Inside a crane's boom, the next steel tube slides out over a bearing piece that lies on the outer tube's floor, just behind its mouth. The gap there is 6 mm. The outer tube is 92 mm wide inside with 4 mm corners; the sliding one is 80 mm wide with 8 mm corners and 4 mm walls. Two M8 bolt tips, 32 mm apart along the boom, stand 4.1 mm up from the floor to hold the piece in place. It carries up to 24 kN while the tube slides 940 mm at 80 mm/s, outdoors and greased. Owners change it themselves. We need 150 a year.

Cast nylon slides on painted steel without cutting it and is cheap to renew. At 150 a year I mill it from plate; a mould wouldn't pay for so plain a shape.

The pad is 70 mm long and 72 mm wide. The width covers the whole 64 mm flat of the sliding tube and reaches to the inner faces of its side walls. The load then enters near the corners, where the tube is stiff, and not only through the middle of a 4 mm floor. Over the flat, less the two holes, the mean pressure is 24,000 / 4,370 = 5.5 MPa.

At 5.6 mm thick it leaves 0.4 mm of play in the gap. Two 8.3 mm holes drop over the bolt tips, which end 1.5 mm below the sliding face: that is the pad's wear allowance. With the bolts backed out, it can be drawn from the mouth. Its corners have a 4 mm radius.

The model, in CadQuery:

```python
"""Base mouth pad."""

import cadquery as cq

SIDES = (1, -1)  # the two bolt holes, fore and aft along the boom
BOOM_WALL = 4
SECTIONS = {"base": (160, 100, 105, 1395), "middle": (140, 80, 125, 1485), "tip": (120, 60, 215, 1550)}  # height, width, tail, mouth
PAD_THICK = 5.6
PAD_SCREW = 16
PAD_PEG = 8.3
MOUTH_PAD_LENGTH = 70

carried = "middle"

result = (
    cq.Workplane("XY")
    .box(MOUTH_PAD_LENGTH, SECTIONS[carried][1] - 2 * BOOM_WALL, PAD_THICK, centered=(True, True, False))
    .edges("|Z")
    .fillet(4)
    .faces("<Z")
    .workplane(origin=(0, 0, 0))
    .pushPoints([(s * PAD_SCREW, 0) for s in SIDES])
    .hole(PAD_PEG)
)
```
